Solar model cars race along a taut line, and this part ties the car to it. One sits under the nose and one under the tail.

Measured from the underside of the car's deck:

- The line is 0.7 mm thick and runs 5.5 mm below.
- The track is 15.5 mm below, and the part must stay 4 mm clear of it.
- The deck is twin-wall polycarbonate, 4 mm thick, with skins of 0.32 mm. It may be drilled, but nothing may stand above it.

Further needs:

- The line goes in and out sideways by hand, without being untied, and doesn't slip out during a run.
- The line may press sideways with 0.5 N, about the car's full thrust.
- The part must not cut the line, nor rust outdoors.
- 20,000 a year.

A closed ring would need threading, so this is an open hook. Stainless spring wire of 1.2 mm is bent in one go and then tumbled, so that no burr cuts the line.

One thin skin can't hold a wire upright. The wire therefore starts as a 4 mm peg through both skins, flush on top, and turns into a foot along the underside. The foot runs 14 mm to the hook and steadies it. Peg and foot are set in epoxy, for the peg is loose in its 1.3 mm hole and would otherwise turn or drop out. In the lower skin the hole is opened to 2.5 mm, with its centre 0.6 mm towards the foot, to make room for the bend. A sideways 0.5 N at the hook bends the foot with 0.5 × 14 = 7 N mm, or about 41 MPa.

The hook is a half circle of 4.5 mm radius across the car. Its lowest point is 10.1 mm below the deck, which leaves 5.4 mm to the track. The free end rises to 0.5 mm under the deck. The line is 0.7 mm thick, so the wire has to spring by 0.2 mm to let it through.

The part in CadQuery (millimetres):

```python
"""Eyelet. A peg in the board, a foot along its underside at z = 0, and a hook across the car."""

import cadquery as cq

BOARD = 4
EYELET_D, EYELET_BEND_R, EYE_R = 1.2, 1.8, 4.5
EYELET_FOOT, EYELET_DROP = 14, 5
EYELET_GAP = 0.5  # under the chassis; the hook is spring wire, and a line of 0.7 clicks through

wire_line = (
    cq.Workplane("YZ")
    .moveTo(0, BOARD)
    .lineTo(0, -EYELET_D / 2 + EYELET_BEND_R)
    .tangentArcPoint((EYELET_BEND_R, -EYELET_D / 2), relative=False)
    .lineTo(EYELET_FOOT - EYELET_BEND_R, -EYELET_D / 2)
    .tangentArcPoint((EYELET_FOOT, -EYELET_D / 2 - EYELET_BEND_R), relative=False)
    .lineTo(EYELET_FOOT, -EYELET_DROP)
    .wire()
)
hook_line = (
    cq.Workplane("XZ", origin=(0, EYELET_FOOT, 0))
    .moveTo(0, -EYELET_DROP)
    .threePointArc((-EYE_R, -EYELET_DROP - EYE_R), (-2 * EYE_R, -EYELET_DROP))
    .lineTo(-2 * EYE_R, -EYELET_GAP)
    .wire()
)

hook = cq.Workplane("XY", origin=(0, EYELET_FOOT, -EYELET_DROP)).circle(EYELET_D / 2).sweep(hook_line)
eyelet = cq.Workplane("XY", origin=(0, 0, BOARD)).circle(EYELET_D / 2).sweep(wire_line).union(hook)

result = eyelet
```
